This piece joins a servo motor to the bearing support of a ball screw and carries both on a machine's pad, passing 1,070 N of thrust either way; 2,000 are needed a year, light enough for a 2.2 kg axis. Measured forward from the motor's mounting face, it meets a 65 mm square motor with a 50 mm pilot 3 long and four 5 mm holes on an 80 mm circle at the diagonals; a coupling 25 across from 12.5 to 44.5, whose motor-side clamp screw lies at 16, 8 mm below the axis, and must be reached from the side; and, at 72, a bearing housing with a 28 mm pilot 14 long and four M4 screws on a 40 mm circle at the diagonals. The pad lies 22.5 mm below the axis, ends 15 mm short of the motor face, and has M4 threads at 30 and 66, 53 apart across; the coupling takes 0.15 mm of offset.

The coupling's 0.15 mm governs: both pilots must share one axis. I mill the piece from 6061-T6, with the 50 and 28 mm bores cut in one set-up. Steel would weigh nearly three times as much.

The body is 45 high, so 6.5 mm stands between the pad and the 32 mm coupling room, which clears the coupling by 3.5 all round. Only the motor end rises to 65 square, as a 7.5 mm flange with 3 mm root radii. The motor's recess is 3.5 deep, so its pilot never bottoms, and 4 mm of flange remains.

Pad screws drop from above into 8 mm counterbores 25 deep, leaving 20 mm under their heads. Thrust 22.5 mm above the pad tips the block with 24 N m; the rear pair, 42 mm from the front edge, takes about 24,000 / (2 × 42) = 290 N a screw. A 6 mm side hole at 16 admits the key to the clamp screw.

The part in build123d (millimetres):

```python
"""Block. z = 0 is the motor's mounting face and forward is minus z; x = y = 0 is the screw's axis, and y is up, so the pad lies at y = -22.5."""

import math
from functools import cache
from build123d import *

PITCH = {2.5: 0.45, 3: 0.5, 4: 0.7, 8: 1.0, 16: 1.5}
CLEAR = {2.5: 2.7, 3: 3.4, 4: 4.5}
LEAD_IN = 0.5
DIAGONALS = (45, 135, 225, 315)
FLANGE = 65
PILOT_D, PILOT_L = 50, 3
BOLT_PCD = 80
BLOCK_L, BLOCK_H = 72, 45
BLOCK_FLANGE_T, BLOCK_FILLET, BLOCK_CORNER, BLOCK_EDGE = 7.5, 3, 0.5, 0.5
MOUNT_X, MOUNT_ALONG, MOUNT_ACROSS = -48, 36, 53
MOUNT_CBORE = 8  # for ISO 4762 M4
MOUNT_CBORE_DEPTH = 25
PILOT_DEPTH = PILOT_L + 0.5
CAVITY_D, CAVITY_L = 32, 54
KEY_HOLE = 6  # for the key to the coupling's clamp screw, on the side of plus x, so that the motor comes off with the block in the machine
HOUSING_T = 6
HOUSING_D = 28
SUPPORT_PCD = 40
SUPPORT_TAP, SUPPORT_DRILL = 12, 15
CAP_SPIGOT = 2.5
SLEEVE_L = 7.5
HOUSING_X = -BLOCK_L - HOUSING_T
THRUST_X = HOUSING_X + CAP_SPIGOT
COLLAR_X = THRUST_X - SLEEVE_L
DRIVE_END = 49.5
COUPLING_L = 32
COUPLING_HUB = 11
CLAMP_OFFSET = 8
CLAMP_INSET = 3.5
COUPLING_X = COLLAR_X + DRIVE_END - COUPLING_HUB
KEY_X = COUPLING_X + COUPLING_L - CLAMP_INSET


def polar(radius, angle):
    return radius * math.cos(math.radians(angle)), radius * math.sin(math.radians(angle))


def lean(height, angle):
    return height * math.tan(math.radians(angle))


def on_diagonals(radius):
    return [polar(radius, angle) for angle in DIAGONALS]


def octagon_points(across, flat):
    a, f = across / 2, flat / 2
    return [(a, -f), (a, f), (f, a), (-f, a), (-a, f), (-a, -f), (-f, -a), (f, -a)]


def octagon(across, flat, z=0, radius=0):
    """A square with cut corners."""
    with BuildSketch(Plane.XY.offset(z)) as sketch:
        Polygon(*octagon_points(across, flat), align=None)
        if radius:
            fillet(sketch.vertices(), radius)
    return sketch.sketch


def section(points, plane=Plane.XZ):
    """Half of a round piece, as (radius, z) corners."""
    with BuildSketch(plane) as sketch:
        Polygon(*points, align=None)
    return sketch.sketch


def turned(outside, inside=None):
    """Half of a turned piece, from (diameter, z) corners outside and inside, both with z rising."""
    inside = inside or [(0, outside[0][1]), (0, outside[-1][1])]
    return section([(d / 2, z) for d, z in [*outside, *reversed(inside)]])


@cache
def blind_thread(d, tapped, drilled):
    """The room of a blind tapped hole, from z = 0 down."""
    core = (d - PITCH[d]) / 2
    with BuildPart() as hole:
        revolve(section([(0, 0), (d / 2, 0), (d / 2, -tapped), (core, -tapped), (core, -drilled), (0, -drilled - lean(core, 31))]))
    return hole.part


def level_edges(part, z):
    return [edge for edge in part.edges() if all(abs(edge.position_at(t).Z - z) < 1e-4 for t in (0, 0.5, 1))]


MOUNT_HOLES = [(x, MOUNT_X + z) for x in (-MOUNT_ACROSS / 2, MOUNT_ACROSS / 2) for z in (-MOUNT_ALONG / 2, MOUNT_ALONG / 2)]

with BuildPart() as block:
    extrude(octagon(FLANGE, FLANGE - 2 * BLOCK_CORNER), -BLOCK_FLANGE_T)
    chamfer(level_edges(block, 0), BLOCK_EDGE)
    with BuildSketch(Plane.YZ) as side:
        with Locations((0, -BLOCK_FLANGE_T)):
            Rectangle(BLOCK_H, BLOCK_L - BLOCK_FLANGE_T, align=(Align.CENTER, Align.MAX))
            Rectangle(FLANGE - 2 * BLOCK_CORNER, BLOCK_FLANGE_T / 2, align=(Align.CENTER, Align.MIN))
        fillet([v for v in side.vertices().group_by(Axis.Y)[1] if abs(v.X) < BLOCK_H / 2 + 1], BLOCK_FILLET)
    extrude(amount=FLANGE / 2, both=True)
    chamfer(level_edges(block, -BLOCK_L), BLOCK_EDGE)
    with BuildSketch(Plane.XY.offset(-BLOCK_L)):
        with GridLocations(FLANGE, BLOCK_H, 2, 2):
            RegularPolygon(BLOCK_EDGE, 4)
    extrude(amount=BLOCK_L - BLOCK_FLANGE_T - BLOCK_FILLET, mode=Mode.SUBTRACT)
    revolve(turned([(HOUSING_D + 2 * LEAD_IN, -BLOCK_L), (HOUSING_D, LEAD_IN - BLOCK_L), (HOUSING_D, -CAVITY_L), (CAVITY_D, -CAVITY_L), (CAVITY_D, -PILOT_DEPTH),
                    (PILOT_D, -PILOT_DEPTH), (PILOT_D, -LEAD_IN), (PILOT_D + 2 * LEAD_IN, 0)]), mode=Mode.SUBTRACT)
    with Locations(*on_diagonals(BOLT_PCD / 2)):
        Hole(4 / 2, BLOCK_FLANGE_T + 1)
    with Locations(Plane.YX.offset(BLOCK_L)):
        with Locations(*on_diagonals(SUPPORT_PCD / 2)):
            add(blind_thread(4, SUPPORT_TAP, SUPPORT_DRILL), mode=Mode.SUBTRACT)
    with Locations(*[Location((x, BLOCK_H / 2, z), (-90, 0, 0)) for x, z in MOUNT_HOLES]):
        CounterBoreHole(CLEAR[4] / 2, MOUNT_CBORE / 2, MOUNT_CBORE_DEPTH)
    with BuildSketch(Plane.YZ):
        with Locations((-CLAMP_OFFSET, KEY_X)):
            Circle(KEY_HOLE / 2)
    extrude(amount=FLANGE, mode=Mode.SUBTRACT)

result = block.part
```
